A square housing joins a trencher's engine to its hydraulic pump and encloses the shaft coupling. This part closes the housing's pump end and carries the pump.

Measured from the shaft's axis:
- Pump: centring spigot 50.8 mm in diameter and 6 mm high; two M10 bolts at ±41.275 mm. Its mounting face is 106.6 mm long and 72 mm wide.
- Housing: square tube, 70 mm outside with 4 mm walls, centred on the axis, permanently joined to the back of this part.
- Coupling: its hub on the pump's shaft is 54 mm in diameter, held by a set screw that is reached through an 8 mm hole in the housing.
- The pump's shaft must line up with the engine's, so spigot bore and face have to be true on the finished housing.
- Torque 7 N m at 3,600 rpm, with engine vibration.
- The pump must come off from its own side.
- 1,000 a year.

Alignment matters more than strength here, since 7 N m is little. The flange is welded to the housing, and welding pulls it. So it is laser-cut from 12 mm S355 with the centre hole undersize, and only after welding is it faced to 11 mm and bored to 50.8 mm for the spigot.

The bolts go into M10 threads in the flange. A nut behind it would reach in to 33.3 mm from the axis, and the housing's wall is at 35 mm. Tapped holes also let the pump come off from its own side. The coupling's 54 mm hub doesn't pass the 50.8 mm bore, so its set screw is loosened first and the hub stays in the housing.

The outline is 116 x 84 mm with 12 mm corners. The length covers the pump's face and leaves 16.7 mm from each bolt's centre to the end. The width stands 7 mm proud of the housing on each side, enough for a fillet weld. On the other two sides the M10 holes start only 1.3 mm from the housing's wall, so the weld leaves out 20 mm there, centred on each bolt, or it would run into the threads.

CAD program (CadQuery, mm):

```python
"""Pump flange."""

import cadquery as cq

PUMP_PILOT = 50.8
PUMP_BOLTS = 82.55
FLANGE_T = 11

PUMP_HOLES = [(s * PUMP_BOLTS / 2, 0) for s in (-1, 1)]

result = (
    cq.Workplane("XY")
    .rect(116, 84)
    .extrude(FLANGE_T)
    .edges("|Z")
    .fillet(12)
    .faces(">Z")
    .workplane(origin=(0, 0, FLANGE_T))
    .hole(PUMP_PILOT)
    .pushPoints(PUMP_HOLES)
    .hole(10)
)
```
